Rain and hose water must stay out of a robot's hull where a flat steel cover closes an opening of 180 × 336 mm, with 8 mm corners. This seal lies between cover and hull. Steel spacer rings hold the two faces 2 mm apart when the nuts are tight; the rings are 14 mm across, and their centres lie 22 mm outside the opening's edge on all four sides. The painted faces are as flat as cut plate, not machined. The cover comes off for service, and the seal should stay in place meanwhile. The target is IP65, and 150 are wanted each year.

Painted plate is uneven, and a few bolts can't flatten a hard gasket on it. Closed-cell foam follows the faces at little force and takes up no water. With adhesive on one side it stays on the hull when the cover is lifted.

It is 3 mm thick and is squeezed to the 2 mm that the spacers allow, a third of its height. The nuts can't crush it further, because they clamp steel on steel.

The shape is a closed frame, 206 × 362 mm outside and 182 × 338 mm inside, cut in one piece so that there are no joints to leak. Its band is 12 mm wide. It starts 1 mm outside the opening, so that no foam hangs into it, and ends 2 mm short of the spacer rings. The studs thus stand outside the sealed room and need no seals of their own.

CAD program (FreeCAD, mm):

```python
"""Tail gasket. It lies on the hull at z = 0, round an opening from x = 40 to 220 and y = -168 to 168."""

import FreeCAD as App
import Part
from FreeCAD import Vector

FOAM = 3
TAIL_COVER, TAIL_COVER_Y, TAIL_BORDER, TAIL_STUD_INSET = (10, 250), 198, 30, 8  # the cover's span in x and half its width in y; from its edge to the opening, and to the studs' centres


def oblong(x0, x1, y0, y1, height, r):
    box = Part.makeBox(x1 - x0, y1 - y0, height, Vector(x0, y0, 0))
    upright = [e for e in box.Edges if abs(e.Vertexes[0].Z - e.Vertexes[1].Z) > height / 2]
    return box.makeFillet(r, upright)


def tail_cover_oblong(inset, height):
    return oblong(TAIL_COVER[0] + inset, TAIL_COVER[1] - inset, inset - TAIL_COVER_Y, TAIL_COVER_Y - inset, height, 8)


p = tail_cover_oblong(2 * TAIL_STUD_INSET + 1, FOAM)
p = p.cut(tail_cover_oblong(TAIL_BORDER - 1, FOAM))

result = p
Part.show(result)
```
